Between the pan spindle and the two arms that hold a crawler's tilting camera sits a sealed base, which also houses the tilt motor. From its rear face on the pan axis, y forward: the spindle brings a flange 54 mm across with a 17.95 mm spigot, 3 mm long, a 21 × 1.5 O-ring round it, and M3 screws at x ±12, z ±19.5. The arms' inner faces stand 59 mm apart; each has M3 screws at y 6 and 25 and 3 mm dowels at y 15.5, all at z ±23.5. The motor, 16 mm across, lies crosswise at y 15.5, reaches in through one arm, and shifts 1 mm fore and aft to set its belt. Leads pass from spindle to the other arm. It must hold 1 bar; yearly number 200.

The base is a block with a room through it, so I mill it from 6061-T6, from the rear and front and from both sides, and anodise it. It measures 59 × 31 × 56 mm.

The room is a slot right across, 20 mm wide and 32 mm high. The motor with its travel needs 18 mm, and the space above and below it carries the leads. A groove for 1.5 mm cord surrounds each end of the slot, inside the arm screws.

From behind, an 18 mm hole takes the spindle's spigot and lets the leads in, with a 24 mm recess for the O-ring. The four M3 threads there are blind and stay over 4 mm from the slot.

Notches 37 mm wide and 9 mm deep lighten top and bottom from the front. They leave 3 mm over the motor room, and 3 mm to the ends of the arms' threaded holes. Those holes are blind, lie outside the cord and stay 8 mm from the room, so no screw opens a leak.

The model, in build123d:

```python
"""Fork base. y forward from its rear face"""

from build123d import *

PITCH = {2: 0.4, 2.5: 0.45, 3: 0.5, 4: 0.7, 5: 0.8, 6: 1, 8: 1.25}  # ISO 261 coarse
GROOVE = {1: (1.3, 0.75), 1.5: (2.1, 1.1), 2: (2.7, 1.5)}  # cord: width and depth of its groove
PRESS = 0.02
WHEELBASE = 288
HULL_W = 146
HULL_REAR = -58
BOW_START, BOW_TIP, BOW_W = 346, 392, 70
LAND = 13
POCKET_R = 9
SEAL_INSET = 10
GEAR_ROOM = (368, 54, 11)
GLASS = (84, 34, 3)
CARRIER_ROOM = (100, 98, 8.5)
FORK_Y = 89
FORK_L = 31
FORK_GAP = 59
FORK_H = 56
FORK_NOTCH = (37, 21, 9)  # lightening above and below the tilt motor
SPINDLE_SCREWS = [(s * 12, t * 19.5) for s in (-1, 1) for t in (-1, 1)]
BELT_CENTRES = 59.7
TILT_MOTOR_Y = FORK_Y + FORK_L / 2
TILT_Y = TILT_MOTOR_Y + BELT_CENTRES  # the camera's tilt axis, 75.2 ahead of this base's rear face, which lies at FORK_Y
ARM_RIM = 23.5
ARM_ROOM = (6 - BELT_CENTRES, 0, 32)  # end centres, from the tilt axis, and width of the room on the outside of each arm
ARM_LONG_SCREWS = [(-BELT_CENTRES + s * 9.5, t * ARM_RIM) for s in (-1, 1) for t in (-1, 1)]
FRONT_GLASS = (44, 3)
TOP = (Align.CENTER, Align.CENTER, Align.MAX)
RIGHT = (1, 0, 0)
FORE = (0, 1, 0)
AFT = (0, -1, 0)
UP = (0, 0, 1)
SIDES = (-1, 1)


def facing(way, *points, x_dir=None):
    """Places at the points, each with its z axis along way."""
    x_dir = x_dir or (UP if way[2] == 0 else RIGHT)
    return [Plane(origin=point, x_dir=x_dir, z_dir=way).location for point in points]


def drill(places, d, depth):
    with Locations(*places):
        Cylinder(d / 2, depth, align=TOP, mode=Mode.SUBTRACT)


def tap(places, d, depth):
    """Blind tapped holes, drilled two pitches deeper than the thread."""
    drill(places, d, depth)
    drill(places, round(d - PITCH[d] + 0.001, 1), depth + 2 * PITCH[d])


def outline(shape, *sizes, at=(0, 0), turn=0):
    with BuildSketch() as sketch:
        with Locations(Pos(*at) * Rot(Z=turn)):
            shape(*sizes)
    return sketch.sketch


def seal_groove(line, place, cord, gap=0):
    """A groove along the rim of the sketch line, sunk into the face at place; what closes it stands off by gap."""
    width, depth = GROOVE[cord]
    with BuildSketch(place) as band:
        add(Face(line.wire().offset_2d(width / 2)))
        add(Face(line.wire().offset_2d(-width / 2)), mode=Mode.SUBTRACT)
    extrude(band.sketch, amount=depth - gap, dir=-Plane(place).z_dir, mode=Mode.SUBTRACT)


def hull_outline(inset=0, radius=0):
    with BuildSketch() as plan:
        corners = [(HULL_W / 2, HULL_REAR), (HULL_W / 2, BOW_START), (BOW_W / 2, BOW_TIP)]
        Polygon(*corners, *[(-x, y) for x, y in reversed(corners)], align=None)
        if inset:
            offset(amount=-inset, kind=Kind.INTERSECTION)
            fillet(plan.vertices(), radius)
    return plan.sketch


def pockets(sizes, radius):
    """Each is (width, height, x, y)."""
    with BuildSketch() as sketch:
        for width, height, *middle in sizes:
            with Locations(tuple(middle)):
                RectangleRounded(width, height, radius)
    return sketch.sketch


def belt_room(more=0):
    return outline(SlotCenterToCenter, ARM_ROOM[1] - ARM_ROOM[0], ARM_ROOM[2] + 2 * more, at=((ARM_ROOM[0] + ARM_ROOM[1]) / 2, 0))


SEAL_LINE = {  # centre lines of the cord seals
    "hull": lambda: hull_outline(SEAL_INSET, POCKET_R + LAND - SEAL_INSET),
    "side": lambda: outline(RectangleRounded, GEAR_ROOM[0] + 6, GEAR_ROOM[1] + 6, GEAR_ROOM[2] + 3, at=(WHEELBASE / 2, 0)),
    "window": lambda: outline(SlotOverall, GLASS[0] - 4.5, GLASS[1] - 4.5),
    "carrier": lambda: outline(RectangleRounded, CARRIER_ROOM[0] + 5, CARRIER_ROOM[1] + 5, CARRIER_ROOM[2] + 2.5),
    "fork": lambda: outline(SlotOverall, 37, 25, turn=90),
    "arm": lambda: belt_room(2.5),
    "lens": lambda: outline(Circle, FRONT_GLASS[0] / 2 - 1.5),
}

half, middle = FORK_GAP / 2, FORK_L / 2
with BuildPart() as base:
    Box(FORK_GAP, FORK_L, FORK_H, align=(Align.CENTER, Align.MIN, Align.CENTER))
    extrude(Plane.YZ * outline(SlotOverall, 32, 20, at=(middle, 0), turn=90), amount=half, both=True, mode=Mode.SUBTRACT)
    wide, long, deep = FORK_NOTCH
    extrude(Plane.XZ.offset(-FORK_L) * pockets([(wide, 2 * deep, 0, s * FORK_H / 2) for s in SIDES], 4.5), amount=long, mode=Mode.SUBTRACT)
    drill(facing(AFT, (0, 0, 0)), 18, middle)
    drill(facing(AFT, (0, 0, 0)), 24, GROOVE[1.5][1])
    tap(facing(AFT, *[(x, 0, z) for x, z in SPINDLE_SCREWS]), 3, 6.2)
    for s in SIDES:
        seal_groove(SEAL_LINE["fork"](), facing((s, 0, 0), (s * half, middle, 0), x_dir=FORE)[0], 1.5)
        tap(facing((s, 0, 0), *[(s * half, TILT_Y - FORK_Y + y, z) for y, z in ARM_LONG_SCREWS]), 3, 7)
        drill(facing((s, 0, 0), *[(s * half, middle, t * ARM_RIM) for t in SIDES]), 3 - PRESS, 6.5)

result = base.part
```
